- Job: clamps the fixed axle of a robot's hub motor into its carrier, whose slot is open below.
- Datum: the axle's centre. The axle is 16 mm across, with a flat facing down 6 mm below centre; the flat is 10.6 mm wide.
- The carrier is 32 mm long along the axle and 52 mm wide across it. Its underside lies 5.7 mm below centre, 0.3 mm short of the flat.
- Four M5 threads enter the carrier from below, 7.5 mm either way along the axle and 18 mm either way across it.
- The motor's peak torque of 12 N m tries to turn the axle.
- Carrier and cap move 10 mm up and down through an opening 60 mm wide across the axle.
- Indoors, near the floor, with some damp from mopping.
- 200 a year.

The torque must be stopped at a flat only 10.6 mm wide, so the cap has to press hard and stay straight. I make it a plain plate of C45, 31 × 52 × 8 mm. It bears on the flat alone, because the carrier's underside stands 0.3 mm back, and all the screw force reaches the axle.

At 2 kN per screw, the clamp resists 8 kN × 5.3 mm = 42 N m, over three times the peak. Each pair of screws bends the plate over 12.7 mm: 4,000 × 12.7 / 331 mm³ = 153 MPa, which C45 carries. Mild steel, with a yield of 235 MPa, would leave a factor of only 1.5. The screws are tightened to 0.2 × 2 kN × 5 mm = 2 N m and no more: the 5.5 N m usual for M5 would give 5.5 kN each and 420 MPa, and normalised C45 yields at about 340 MPa.

The outline is laser-cut. The four 5.5 mm holes are drilled in a jig, so that they match the threads. Tumbling takes off the burrs, and zinc plating keeps rust away. At 52 mm wide it passes the 60 mm opening with 4 mm on each side.

The model, in FreeCAD:

```python
"""Axle cap. Its top, z = 8, presses on the flat of the axle, whose centre lies at z = 14; x runs along the axle."""

import FreeCAD as App
import Part
from FreeCAD import Vector

CARRIER_T = 32
CARRIER_BOSS = 52
CAP_T = 8
CAP_SCREWS = (7.5, 18)
CLEAR = {3: 3.4, 4: 4.5, 5: 5.5, 6: 6.6, 10: 11}


def four(x, y):
    return [(x, y), (-x, y), (-x, -y), (x, -y)]


width = CARRIER_T - 1
cap = Part.makeBox(width, CARRIER_BOSS, CAP_T, Vector(-width / 2, -CARRIER_BOSS / 2, 0))
corners = [e for e in cap.Edges if e.BoundBox.ZLength > CAP_T / 2]
cap = cap.makeFillet(3, corners)
holes = [Part.makeCylinder(CLEAR[5] / 2, CAP_T, Vector(x, y, 0)) for x, y in four(*CAP_SCREWS)]
cap = cap.cut(holes)

result = cap
Part.show(result)
```
